When a robot's turret overruns its travel, a dog beneath it strikes this part, which tips and squeezes a polyurethane buffer against the base. It works both ways. Heights z are from the floor, y is the distance from the turret's axis, and x = 0 is the part's middle.

- Pivot: Ø12 pin along y at z = 100.
- Foot well: 30 mm wide, y = 119 to 155, floor at z = 85.
- Dog: 20 mm wide, y = 110 to 159, underside at z = 212. It must turn 171° each way from the far side before contact.
- One buffer on each side: seat 28 (y) × 55 (z), centred at y = 134, z = 176.5, with M6 screws at z = 162.5 and 190.5.
- Turning parts overhead: out to y = 116 above z = 200, to y = 130.5 above z = 211, and everywhere above z = 242.
- Blow: 190 J, absorbed within 12° of tip.
- Greased pivot; 400 per year.

The profile is flat, so I cut it by laser from 20 mm S355 plate and drill the pivot through its edge. Twenty millimetres leaves the foot 5 mm a side to tip in the well, and lets the dog turn 171.5° before it touches.

As the part tips, the dog's lower edge pushes it 112 mm above the pivot. Over 12° that is 24 mm of travel, so 190 J means 8 kN on average and about 16 kN at the end, if the buffer acts as a plain spring. Bending is worst behind the buffer, about 425 N·m at the lower M6 hole. With 28 mm of width left there, 425,000 / (28 × 20² / 6) gives 228 MPa, under the 345 that this plate yields at. A stop test should confirm it.

Above z = 204 the part steps back to a nose from y = 134 to 154, which lets the overhead parts pass 3.5 mm inside it. The two M6 threads go right through, and each takes a short screw from both sides.

CAD program (CadQuery, mm):

```python
"""Stop rocker, drawn flat: x here is the brief's y, y is its height z, and z runs through the plate from the face at the brief's x = -10."""

import cadquery as cq

J1_BUFFER = dict(width=55, screws=((0, -14), (0, 14)), y=134, reach=76.5)
ROCKER_T = 20
ROCKER_Y = (120, 154)
ROCKER_NOSE_Y = 134
ROCKER_Z = (89, 230)
PIVOT_Z = 100
PIN_D = 12
TAP_D = 6

buffer_z = PIVOT_Z + J1_BUFFER["reach"]
(inner, outer), (foot, nose), step = ROCKER_Y, ROCKER_Z, buffer_z + J1_BUFFER["width"] / 2

rocker = (
    cq.Workplane("XY")
    .polyline([(inner, foot), (outer, foot), (outer, nose), (ROCKER_NOSE_Y, nose), (ROCKER_NOSE_Y, step), (inner, step)])
    .close()
    .extrude(ROCKER_T)
    .edges("|Z")
    .fillet(2)
)

# The tapped holes that lie under the buffer's clearance holes
rocker_taps = (
    cq.Workplane("XY", origin=(J1_BUFFER["y"], buffer_z, 0))
    .pushPoints(J1_BUFFER["screws"])
    .circle(TAP_D / 2)
    .extrude(ROCKER_T)
)
rocker_eye = (
    cq.Workplane("YZ", origin=(inner, PIVOT_Z, ROCKER_T / 2))
    .circle((PIN_D + 0.1) / 2)
    .extrude(outer - inner)
)

result = rocker.cut(rocker_taps).cut(rocker_eye)
```
